- Suction mouth under a pool robot: leads 13 m³/h of dirty water from the pool floor up into a filter basket.
- Datum: centre of the mouth on the hull's flat underside, which is 14 mm above the pool floor; x forward, y left, mm.
- Hull: hole 36 x 136; bosses for 3.5 screws at x -20 and 28, y ±92.
- Basket: its inlet, 30 x 130, waits 46.8 up, along an axis that leans 6.3° forward.
- Wiper strip to be held at x -34: a T with a head 7 wide and 2.3 thick, a web 2 thick, 206 long.
- Rubber flap to be held along x 35 to 40: 1 thick, 208 wide, with 9 mm holes round the front screws.
- Grit, pebbles, chlorinated water.
- 20,000 a year.

One moulding can form the duct and clamp both soft parts, so they need no fixings of their own. The plate is 84 x 220 mm and 4.5 mm deep, which leaves 9.5 mm over the pool floor for leaves and grit.

The duct is 30 x 130 mm at its top and 1 mm wider below. So it narrows along the flow. The 9.5 mm under the plate keeps thick pebbles out, but a flat one about 30 mm across can rise into the duct and wedge; with the basket out, it can be pushed back down, the way the duct widens. At 13 m³/h water runs at 3.6 l/s / 39 cm² = 0.93 m/s, enough to lift sand. It stops 0.3 mm short of the basket.

The plate is a tray with 2.2 mm walls. The 2.3 mm left inside is just the strip's head, whose web hangs through a slot. Along the front edge the gap is 0.8 mm, which pinches the 1 mm flap. Bosses 8 mm across pass through the flap's holes and take the screws' force. PP is tough and stands pool water; the duct's draft lets the core draw downward.

The model, in FreeCAD:

```python
"""Inlet plate, drawn in the robot's own axes: u forward, y left, h up along the duct.

They are tilted by 6.3 degrees, so the hull's underside rises forward; the brief's datum lies at u 50, y 0, h -134.8.
"""

import math
import FreeCAD as App
import Part
from FreeCAD import Vector

DRAFT = 0.6
SIDES = (1, -1)  # left, right
TILT, RIM_Z = 6.3, 153.5
RIM = App.Placement(Vector(0, 0, RIM_Z), App.Rotation(Vector(0, 1, 0), TILT))


def on_rim(x, z):
    """A point of the side view as (u, h)."""
    p = RIM.inverse().multVec(Vector(x, 0, z))
    return p.x, p.z


def lean(length, angle=DRAFT):
    return abs(length) * math.tan(math.radians(angle))


FIXING = {2.9: (2.3, 3.2, 6), 3.5: (2.8, 3.9, 7.2), 4.2: (3.3, 4.6, 8.4)}
FLOOR_Z = 14
INLET_U, INLET, DUCT_TOP = 50, (30, 130), -88.3
PLATE_U, PLATE_HALF, PLATE_DEEP, PLATE_WALL = (6, 90), 110, 4.5, 2.2
INLET_SCREWS = [(30, 92), (78, 92)]
STRIP_U = 16
STRIP_L = 206
STRIP_T = 2
NOSE_HALF = 104
NOSE_T = 1


def pin(at, d, start, end, angle=DRAFT):
    """A round boss or core pin along z: d across at its tip (end), thicker by its draft at its root (start)."""
    root, axis = Vector(*at, start), Vector(0, 0, end - start)
    if not angle:
        return Part.makeCylinder(d / 2, abs(end - start), root, axis)
    return Part.makeCone(d / 2 + math.copysign(lean(end - start, angle), angle), d / 2, abs(end - start), root, axis)


def outline(u0, u1, y0, y1, h, r=0):
    """A level rectangle at h with corners of radius r."""
    if not r:
        return Part.makePolygon([Vector(u0, y0, h), Vector(u1, y0, h), Vector(u1, y1, h), Vector(u0, y1, h), Vector(u0, y0, h)])
    centres = [(u1 - r, y1 - r), (u0 + r, y1 - r), (u0 + r, y0 + r), (u1 - r, y0 + r)]
    arcs = [Part.makeCircle(r, Vector(*c, h), Vector(0, 0, 1), 90 * k, 90 * k + 90) for k, c in enumerate(centres)]
    edges = []
    for arc, following in zip(arcs, arcs[1:] + arcs[:1]):
        edges += [arc, Part.makeLine(arc.Vertexes[-1].Point, following.Vertexes[0].Point)]
    return Part.Wire(edges)


def slab(u0, u1, y0, y1, start, end, r=0, angle=DRAFT):
    """A rib or block along z with corners of radius r: these sizes at its tip (end), larger by its draft at its root."""
    grow = math.copysign(lean(end - start, angle), angle)
    root = outline(u0 - grow, u1 + grow, y0 - grow, y1 + grow, start, r + grow if r else 0)
    tip = outline(u0, u1, y0, y1, end, r)
    return Part.makeLoft([root, tip], True, True)


def across(points, y0, y1):
    """A polygon of (u, h) drawn across from y0 to y1."""
    corners = [Vector(u, y0, h) for u, h in points]
    return Part.Face(Part.makePolygon(corners + corners[:1])).extrude(Vector(0, y1 - y0, 0))


def under(at, slope, drop=0):
    """All below a line of the side view that passes through at and falls forward by slope."""
    h = lambda u: at[1] - (u - at[0]) * math.tan(math.radians(slope)) - drop / math.cos(math.radians(slope))
    return across([(-260, h(-260)), (260, h(260)), (260, -250), (-260, -250)], -230, 230)


def paired(points):
    return [(u, side * y) for u, y in points for side in SIDES]


def floor_h(u, up=0):
    """The level part of the hull's underside at u."""
    return (FLOOR_Z + up - RIM_Z + u * math.sin(math.radians(TILT))) / math.cos(math.radians(TILT))


def below_floor(depth):
    return under(on_rim(0, FLOOR_Z), -TILT, depth)


def inlet_seat(at):
    return floor_h(at[0], -PLATE_DEEP) - 0.6


def duct(w, start, end):
    """The suction passage, or what lies w outside it; it narrows upward."""
    return slab(INLET_U - INLET[0] / 2 - w, INLET_U + INLET[0] / 2 + w, -INLET[1] / 2 - w, INLET[1] / 2 + w, start, end, 5 + w)


def strip_slot():
    return slab(STRIP_U - STRIP_T / 2 - 0.1, STRIP_U + STRIP_T / 2 + 0.1, -STRIP_L / 2 - 0.3, STRIP_L / 2 + 0.3, -150, -120, angle=0)


plate = slab(*PLATE_U, -PLATE_HALF, PLATE_HALF, -150, -120, 6, 1)
hollow = slab(PLATE_U[0] + PLATE_WALL, PLATE_U[1] - PLATE_WALL, PLATE_WALL - PLATE_HALF, PLATE_HALF - PLATE_WALL, -120, -150, 4, 1)
plate = plate.cut(hollow.cut(below_floor(PLATE_DEEP - PLATE_WALL)))
plate = plate.fuse([pin(at, 8, -150, -120) for at in paired(INLET_SCREWS)]).removeSplitter()
plate = plate.common(below_floor(0))
plate = plate.fuse(duct(2, -150, DUCT_TOP)).removeSplitter()
plate = plate.cut([below_floor(PLATE_DEEP), duct(0, -150, DUCT_TOP), strip_slot()])
# Its front edge pinches the nose flap
nose = slab(PLATE_U[1] - 5, PLATE_U[1] + 2, -NOSE_HALF - 0.5, NOSE_HALF + 0.5, -120, -150, angle=1)
plate = plate.cut(nose.cut(below_floor(0.8 * NOSE_T)))
plate = plate.fuse([pin(at, 8, inlet_seat(at) + 2, inlet_seat(at), 0) for at in paired(INLET_SCREWS)]).removeSplitter()
plate = plate.cut([pin(at, FIXING[3.5][1], -150, -120, 0) for at in paired(INLET_SCREWS)])

result = plate.removeSplitter()
Part.show(result)
```
